The lower leg of a toy robot is a shell in two halves, parted in the leg's middle plane. Design the outer half for the right leg. It joins the thigh rigidly to the ankle and hides the top of the foot's gearbox.

Take the ankle axis as datum, with distances outward from the seam. The foot's ankle pin is 4.9 mm across and reaches from 14 to 19 mm out. The foot tilts 10 degrees each way. Its gearbox reaches 14 mm out. Its shoe has a flat top 5 mm below the axis, which rounds off from 18.7 mm out, and a tongue 31.5 mm ahead, which stands 7.5 mm above the axis.

The thigh ends 36.6 mm up. It is about 32 mm fore and aft there and its outer face lies 13.4 mm out. Its 1.1 mm wall has two 3.1 mm holes, 39.8 mm up and 6 mm ahead of and behind the axis.

The inner half has screw wells that end at the seam, for 2.3 x 8 screws: one 18.5 mm ahead and 32.1 mm up, the other 16.7 mm behind and 19.4 mm up.

A child may pull on the foot with 90 N, half of it on this side.

Closing the two halves should lock thigh and foot together without more fasteners. So this ABS half carries a peg or a socket for each, all pointing at the seam, and draws straight off its core.

Two 2.9 mm pegs enter the thigh's holes, and a 1.2 mm rib braces each from above. The shell's top turns in as a lip that surrounds the thigh with a 0.15 mm gap.

At the ankle an 8.2 mm boss with a bore of 5.2 to 5.3 mm takes the pin. It ends 14.2 mm from the seam, 0.2 mm off the foot. Half of the pull, 45 N, on 4.9 x 4.8 mm of pin is 1.9 MPa.

The boss's root is the weak spot. The pin's middle lies 7.4 mm inside the wall, so the pull bends the wall with 333 N mm. Even if 25 mm of its width shares that, a bare wall sees 66 MPa, and ABS yields at about 40: the boss would tear out. So two webs run from the boss up the wall to the pegs' ribs, their inner edges 15 mm from the seam, 1 mm off the gearbox. They are 0.6 mm thick at the edge and only 0.8 mm at the wall, so that they don't mark the outside. At the boss they are 8.4 mm deep, and even without the wall's help they see 24 MPa. Where they end, the wall lies only 1.5 mm outside the pin's middle and sees 13 MPa. The inner half's boss takes the other 45 N on a wall as thin, so its designer is asked for two webs as thick, and as deep at the boss.

Two 4.8 mm bosses meet the inner half's wells, so no screw shows from outside. The wall is 1.1 mm, and the lip stays near that. If its top sloped up outward, its underside could not follow and still draw: the lip would grow from 1.1 mm high at the seam to 4 mm at the outside, where it is 3 mm across, and would sink. So the whole lip arches instead, seen from the side: its underside runs from 45.3 mm up at the seam to 47.5 mm up in the middle, and its top and the pegs' ribs follow. With 0.7 degrees of draft on both faces, the lip is 1.1 to 1.5 mm high. Its ends are level, to meet the inner half's.

The lower edge is lowest beside the ankle and rises to front and rear, which lets the foot tilt.

The model, in CadQuery:

```python
"""Right outer shin. The seam is at x = 0, the outside towards -x and the front towards -y; the ankle axis lies at z = 40.9. The left one is drawn, then mirrored."""

import math
import cadquery as cq

THIN = 1.1  # the wall of shin and thigh
DRAFT = 0.7
PLAY = 0.25  # on the diameter of a moulded pivot
GAP = 0.15  # between the lip and the thigh
LINE_W, LINE_DEEP = 0.6, 0.2  # panel lines
SCREW = (2.3, 8)
PEG_D = 3
HIP_Z = 111
ANKLE_Z = 41
STRIDE = 3.5
LEG_L = (HIP_Z - ANKLE_Z) / math.cos(math.radians(STRIDE))
STANDING = cq.Plane(origin=(0, 0, 0), xDir=(0, 0, 1), normal=(1, 0, 0))
THIGH_ROWS, THIGH_DOME = [(76, -15.8, 15.8, -17, 13.4, 2.15, 0), (95, -16.2, 16.2, -17.3, 13.7, 2.15, 0), (121.5, -16, 16, -17, 13.5, 2.1, 0)], 15
THIGH_FOOT = 77.5
LEG_PEGS = [(-6, 80.7), (6, 80.7)]
SHIN_ROWS = [(31, -20, 28, -24.3, 24.3, 2.5, 0), (45, -20.5, 28.5, -24.7, 24.7, 2.5, 0), (58, -20.5, 26.5, -23.8, 23, 2.4, 0), (75, -19.7, 22.3, -21.5, 19.3, 2.3, 0), (94, -18.4, 18.6, -19.4, 15.8, 2.2, 0)]
SHIN_TOP = 87.3  # height at the seam
SHIN_ARCH = [(-14, 0, 20), (-5, 2.4, 30), (5, 2.4, 30), (14, 0, 20)]  # the outer half's top, seen from the side: y, height above the seam's, corner radius
SHIN_HEM = [(-34, 58), (-17, 37.5, 20), (-3, 33, 14), (10, 36.5, 14), (26, 50)]
SHIN_LINE, SHIN_SCREWS = [(-8, 68), (-19, 58), (-27, 54.5)], [(-18.5, 73), (16.7, 60.3)]
TOWER_X = 14
ANKLE_D = 5
SHIN_SOCKET = (0, HIP_Z - LEG_L)


def spread(length, draft):
    """How far a drafted wall moves over a length."""
    return abs(length) * math.tan(math.radians(draft))


def section(x, y0, y1, z0, z1, n, mid, slope, half_only):
    """The outline across X at x: y0 to y1 wide at height mid, z0 to z1 high. n: 2 an ellipse, 3 full, 6 nearly square. Both halves lean in from mid by slope, the draft."""
    y, half, edges = (y0 + y1) / 2, (y1 - y0) / 2, []
    for high in (z1 - mid,) if half_only else (z1 - mid, z0 - mid):
        lean = min(slope * abs(high), 0.6 * half)
        turns = [k * math.pi / 400 for k in range(401)]
        rise = [abs(math.sin(t)) ** (2 / n) if 0 < k < 400 else 0 for k, t in enumerate(turns)]
        fine = [cq.Vector(x, y + (half - lean * r) * math.copysign(abs(math.cos(t)) ** (2 / n), math.cos(t)), mid + high * r) for t, r in zip(turns, rise)]
        run = [0.0]
        for a, b in zip(fine, fine[1:]):
            run.append(run[-1] + (b - a).Length)
        points = [fine[0]]
        for k in range(1, 12):
            s = run[-1] * k / 12
            i = sum(r <= s for r in run) - 1
            points.append(fine[i] + (fine[i + 1] - fine[i]) * ((s - run[i]) / (run[i + 1] - run[i])))
        points.append(fine[-1])
        ways = [cq.Vector(0, -lean, way * high).normalized() * (run[-1] / 12) for way in (1, -1)]
        edges.append(cq.Edge.makeSpline(points, tangents=ways, parameters=[float(k) for k in range(13)], scale=False))
    if half_only:
        edges.append(cq.Edge.makeLine(cq.Vector(x, y0, mid), cq.Vector(x, y1, mid)))
    return cq.Wire.assembleEdges(edges)


def rounded(s, depth):
    """Rows that close the end s over depth with a dome."""
    x, y0, y1, z0, z1, n, mid = s
    y, out = (y0 + y1) / 2, []
    for f in (0.12, 0.2, 0.3, 0.4, 0.5, 0.6, 0.7, 0.8, 0.87, 0.93, 0.97, 0.99, 1):
        out.append((x + depth * (1 - math.sqrt(1 - f * f)), y + (y0 - y) * f, y + (y1 - y) * f, mid + (z0 - mid) * f, mid + (z1 - mid) * f, n, mid))
    return out


def even(rows):
    """Rows at even steps, on curves that pass through the given ones and never overshoot them: a loft through uneven sections bulges."""
    steps = [math.hypot(b[0] - a[0], max(abs(v - u) for u, v in zip(a[1:5], b[1:5]))) for a, b in zip(rows, rows[1:])]
    rates = [[(v - u) / h for u, v in zip(a, b)] for a, b, h in zip(rows, rows[1:], steps)]
    slopes = [rates[0], *([2 * p * q / (p + q) if p * q > 0 else 0 for p, q in zip(a, b)] for a, b in zip(rates, rates[1:])), rates[-1]]
    out, count = [], 18
    for i in range(count):
        s, k = i * sum(steps) / (count - 1), 0
        while k < len(steps) - 1 and s > steps[k]:
            s, k = s - steps[k], k + 1
        t, h = s / steps[k], steps[k]
        out.append([(1 + 2 * t) * (1 - t) ** 2 * a + t * (1 - t) ** 2 * h * p + t * t * (3 - 2 * t) * b + t * t * (t - 1) * h * q for a, b, p, q in zip(rows[k], rows[k + 1], slopes[k], slopes[k + 1])])
    return out


def laid(rows, wall, dome):
    past = 1.0 if wall else 0.0
    if wall:
        slope = lambda k, i: (rows[min(k + 1, len(rows) - 1)][i] - rows[max(k - 1, 0)][i]) / (rows[min(k + 1, len(rows) - 1)][0] - rows[max(k - 1, 0)][0])
        rows = [(r[0], *(r[i] + wall * math.hypot(1, slope(k, i)) * (1 if i % 2 else -1) for i in range(1, 5)), *r[5:]) for k, r in enumerate(rows)]
    first, last = rows[0], rows[-1]
    start = [(first[0] - past, *first[1:])]
    if dome:
        end = rounded((last[0] - wall, *last[1:]), -max(dome - wall, 1))[::-1]
    else:
        end = [(last[0] + past, *last[1:])]
    return even(start + rows[1:-1] + end)


def body(rows, wall=0.0, dome=0, half_only=False, draft=1.5):
    """A smooth upright solid through rows (height, y0, y1, z0, z1, n, mid). dome: the depth of the round end inside the last row; 0 cuts it square.
    With wall: the room inside, which runs past an open end. half_only gives only what lies above mid; a room then reaches 1 past it, so that a half shell is the one less the other."""
    rows = [(*r[:6], r[6] - (1 if half_only and wall else 0)) for r in laid(rows, wall, dome)]
    near = [(rows[max(k - 1, 0)], rows[min(k + 1, len(rows) - 1)]) for k in range(len(rows))]
    steep = [min(math.hypot(1, max(abs(b[1] - a[1]), abs(b[2] - a[2])) / (b[0] - a[0])), 4) for a, b in near]
    wires = [section(*r, math.tan(math.radians(draft)) * s, half_only).moved(cq.Location(STANDING)) for r, s in zip(rows, steep)]
    return cq.Workplane(obj=cq.Solid.makeLoft(wires))


def shin_body(wall=0.0):
    return body(SHIN_ROWS, wall, half_only=True)


def outline(x, *corners):
    """A flat face across X at x, through corners (y, z) or (y, z, radius)."""
    face = cq.Face.makeFromWires(cq.Wire.makePolygon([cq.Vector(x, c[0], c[1]) for c in corners], close=True))
    for corner in corners:
        if len(corner) > 2:
            spot = cq.Vector(x, corner[0], corner[1])
            nearest = min(face.Vertices(), key=lambda v: (v.Center() - spot).Length)
            face = face.fillet2D(corner[2], [nearest])
    return face


def turned(at, profile):
    """A profile of (radius, height), revolved about the line along X through at."""
    return (
        cq.Workplane("XY", origin=(0, *at))
        .polyline([(h, r) for r, h in profile])
        .close()
        .revolve(360, (0, 0, 0), (1, 0, 0))
    )


def pin(at, d, root, tip, draft=DRAFT, lead=0.0):
    """A drafted pin: d at its tip, which has a chamfer of lead."""
    wide, way = d / 2 + spread(tip - root, draft), math.copysign(lead, tip - root)
    return turned(at, [(0, root), (wide, root), *([(d / 2, tip - way), (d / 2 - lead, tip)] if lead else [(d / 2, tip)]), (0, tip)])


def bore(at, d, mouth, floor, lead=0.3, draft=0.55):
    """A hole with a lead-in chamfer at its mouth."""
    way, wide = math.copysign(lead, floor - mouth), d / 2 + spread(floor - mouth, draft)
    return turned(at, [(0, mouth - way), (wide + lead, mouth - way), (wide + lead, mouth), (wide, mouth + way), (d / 2, floor), (0, floor)])


def under_knee(drop=0.0):
    """All under the shin's top, which arches; with a drop, under the lip. Both faces of the arch are drafted."""
    z = SHIN_TOP - drop
    arch = outline(-0.5, (-30, z), *[(y, z + up, r) for y, up, r in SHIN_ARCH], (30, z), (30, 20), (-30, 20))
    way = cq.Vector(40, 0, 40 * math.tan(math.radians(-DRAFT if drop else DRAFT)))
    return cq.Workplane(obj=cq.Solid.extrudeLinear(arch, way))


def above_hem():
    wide = outline(0, *SHIN_HEM, (SHIN_HEM[-1][0], 110), (SHIN_HEM[0][0], 110)).outerWire()
    narrow = wide.offset2D(-spread(30, DRAFT), "intersection")[0].translate(cq.Vector(30, 0, 0))
    return cq.Workplane(obj=cq.Solid.makeLoft([wide, narrow], True))


def panel_line():
    path = cq.Wire.makePolygon([cq.Vector(0.01, y, z) for y, z in SHIN_LINE]).fillet(8)
    edge = path.offset2D(LINE_W / 2)[0]
    return cq.Workplane(obj=cq.Solid.extrudeLinear(edge, [], cq.Vector(29.99, 0, 0)))


def peg_rib(y):
    low, high, grow = THIGH_FOOT + 0.8, SHIN_TOP + 2, 2 * spread(14, 0.6)
    return (
        cq.Workplane("YZ", origin=(9, y, (low + high) / 2))
        .rect(1.2, high - low)
        .workplane(offset=14)
        .rect(1.2 + grow, high - low + grow)
        .loft(ruled=True, combine=True)
    )


def web(y):
    low, high, tip, root = SHIN_SOCKET[1], THIGH_FOOT + 1.5, TOWER_X + 1, 26
    length, grow = math.hypot(y / 2, high - low) + 0.6, 2 * spread(root - tip, 0.55)
    plane = cq.Plane(origin=(tip, 0.75 * y, (low + high) / 2), xDir=(0, y / 2, high - low), normal=(1, 0, 0))
    return (
        cq.Workplane(plane)
        .slot2D(length, 0.6)
        .workplane(offset=root - tip)
        .slot2D(length + grow, 0.6 + grow)
        .loft(ruled=True, combine=True)
    )


skin = shin_body(THIN / 2)
shin = shin_body().intersect(above_hem()).intersect(under_knee())
shin = shin.cut(panel_line().cut(shin_body(LINE_DEEP)))
shin = shin.cut(shin_body(THIN).intersect(under_knee(THIN)))

for y, _ in LEG_PEGS:  # brace the pegs
    shin = shin.union(peg_rib(y).intersect(skin).intersect(under_knee(THIN / 2)))

above_foot = cq.Workplane("XY", origin=(0, 0, THIGH_FOOT + 0.5)).rect(200, 200).extrude(200)
shin = shin.cut(body(THIGH_ROWS, -GAP, dome=THIGH_DOME).intersect(above_foot))

for at in LEG_PEGS:
    shin = shin.union(pin(at, PEG_D - 0.1, 23, 10.5, 0.55, 0.3).intersect(skin))

shin = shin.union(pin(SHIN_SOCKET, ANKLE_D + 3.2, 26, TOWER_X + 0.2).intersect(skin))

# webs from the boss up to the pegs' ribs, which keep a pull on the foot from bending the wall
for y, _ in LEG_PEGS:
    shin = shin.union(web(y).intersect(skin))

shin = shin.cut(bore(SHIN_SOCKET, ANKLE_D + PLAY - 0.1, TOWER_X + 0.2, TOWER_X + 8.3))

# the bosses that meet the screw wells, and the cored holes in which the screws form their thread
for at in SHIN_SCREWS:
    shin = shin.union(pin(at, 2 * SCREW[0] + 0.2, 27, 0, 0.6).intersect(skin))
for at in SHIN_SCREWS:
    deep = SCREW[1] - 0.4
    shin = shin.cut(bore(at, 0.8 * SCREW[0] - 0.02 * deep, 0, deep))

result = shin.mirror("YZ")
```
